Close the top of an oil-filled bearing housing on a subsea wire saw. Its spindle turns at 530 rpm in gritty sea water, and the oil is kept 0.3 bar above the sea.

From the housing's face that your part lies on, up is positive. The housing's bore is 80 mm; the upper bearing's outer ring starts at -4 and has to be held down. An O-ring lies in a recess at the bore's mouth. Four M6 threads stand on a 95 mm circle. A shaft seal, 50 x 72 x 8, must sit in your part and be changed with it off. It runs on a sleeve 50.6 mm across.

The pulley's underside is at 18. Below it a V-ring turns with the spindle; it takes up 7 mm and its lip rubs on your part's top. Round your part the housing has a rim, 113 mm across inside, that rises to 2. The plate above it leaves a hole of 114 mm and reaches up to 12. Production is 48 a year.

Pulley and V-ring fix the top face at 11 mm, so everything must fit into that height. The flange is 112 mm across, which leaves 0.5 mm all round inside the housing's rim and 1 mm in the plate's hole. A spigot of 79.94 mm reaches 4 mm into the bore. It centres the cap and holds the bearing's outer ring, while the flange squeezes the O-ring.

The seal goes in from below, into a 72 mm bore that ends on a shoulder at 9 mm. The oil's pressure pushes it against that shoulder, so it can't be forced out. The 2 mm web above narrows to 52 mm and leaves 0.7 mm round the sleeve. The V-ring roofs this gap and keeps the grit away.

The cap is turned from 6061-T6 and hard anodised, because the V-ring's lip would soon wear a groove in bare aluminium. Four 6.6 mm holes take the screws.

The cap has to come off for each change of seal, but its top lies 1 mm below the plate's, and the gap round it is too narrow for a lever. So two M6 threads run right through the flange, opposite each other on the 95 mm circle and midway between the screw holes. Two of the cap's own M6 x 25 screws, turned into them, press on the housing's face and jack the cap up by 14 mm, which brings the whole flange above the plate. The threads are plugged while the cap is anodised, and then packed with grease to keep grit out.

The model, in build123d:

```python
"""Bearing cap. The seal goes in from below, lip toward the oil, which presses it against the shoulder. It runs on a hard wear sleeve, which is changed with it.
A V-ring turns with the spindle, sweeps the cap's hard anodised top, and so roofs the gap and flings the grit off."""

import math
from build123d import *

CLEAR = {6: 6.6, 8: 9, 10: 11, 12: 13.5, 16: 17.5}
LAND_D = 50
BEARING = (40, 80, 18)
CAP_D = 112
CAP_T = 11
CAP_SPIGOT = 4
CAP_PCD = 95
SEAL = (72, 8)
SEAL_Z = CAP_T - 2  # the shoulder that the seal is pressed against


def polar(r, degrees, about=(0, 0)):
    return (about[0] + r * math.cos(math.radians(degrees)), about[1] + r * math.sin(math.radians(degrees)))


def ring_of(count, diameter, first=0, about=(0, 0)):
    return [polar(diameter / 2, first + 360 * k / count, about) for k in range(count)]


CAP_SCREWS = ring_of(4, CAP_PCD, 45)
CAP_JACKS = ring_of(2, CAP_PCD)  # midway between the screws; two of these jack the cap off


def corner(before, at, after):
    """Where the radius of a corner (x, y, r) starts, its middle and its end."""
    a, b, c = (Vector(*p[:2]) for p in (before, at, after))
    if len(at) < 3:
        return b, None, b
    u, v = (a - b).normalized(), (c - b).normalized()
    half = math.acos(u.dot(v)) / 2
    return b + u * at[2] / math.tan(half), b + (u + v).normalized() * at[2] * (1 / math.sin(half) - 1), b + v * at[2] / math.tan(half)


def joined(arcs):
    """The face inside arcs (start, middle, end) and the lines between them."""
    with BuildSketch() as flat:
        with BuildLine():
            for (start, middle, end), following in zip(arcs, arcs[1:] + arcs[:1]):
                if middle is not None:
                    ThreePointArc(start, middle, end)
                if (following[0] - end).length > 0.001:
                    Line(end, following[0])
        make_face()
    return flat.sketch


def outline(corners):
    """A polygon; a third number rounds that corner."""
    return joined([corner(corners[k - 1], at, corners[(k + 1) % len(corners)]) for k, at in enumerate(corners)])


def section(profile):
    """A lathe profile (r, z), ready to revolve about z."""
    return Plane.XZ * outline(profile)


r, spigot, bore, shield = CAP_D / 2, BEARING[1] / 2 - 0.03, SEAL[0] / 2, LAND_D / 2 + 1
inside = [(shield + 0.5, CAP_T), (shield, CAP_T - 0.5), (shield, SEAL_Z), (bore, SEAL_Z), (bore, 1.5 - CAP_SPIGOT), (bore + 0.5, -CAP_SPIGOT)]
with BuildPart() as cap:
    revolve(section([(spigot - 0.5, -CAP_SPIGOT), (spigot, 0.5 - CAP_SPIGOT), (spigot, 0), (r, 0), (r, CAP_T - 1), (r - 1, CAP_T), *inside]), Axis.Z)
    with Locations(*CAP_SCREWS):
        Hole(CLEAR[6] / 2)
    with Locations(*CAP_JACKS):
        Hole(6 / 2)  # M6, plugged for anodising

result = cap.part
```
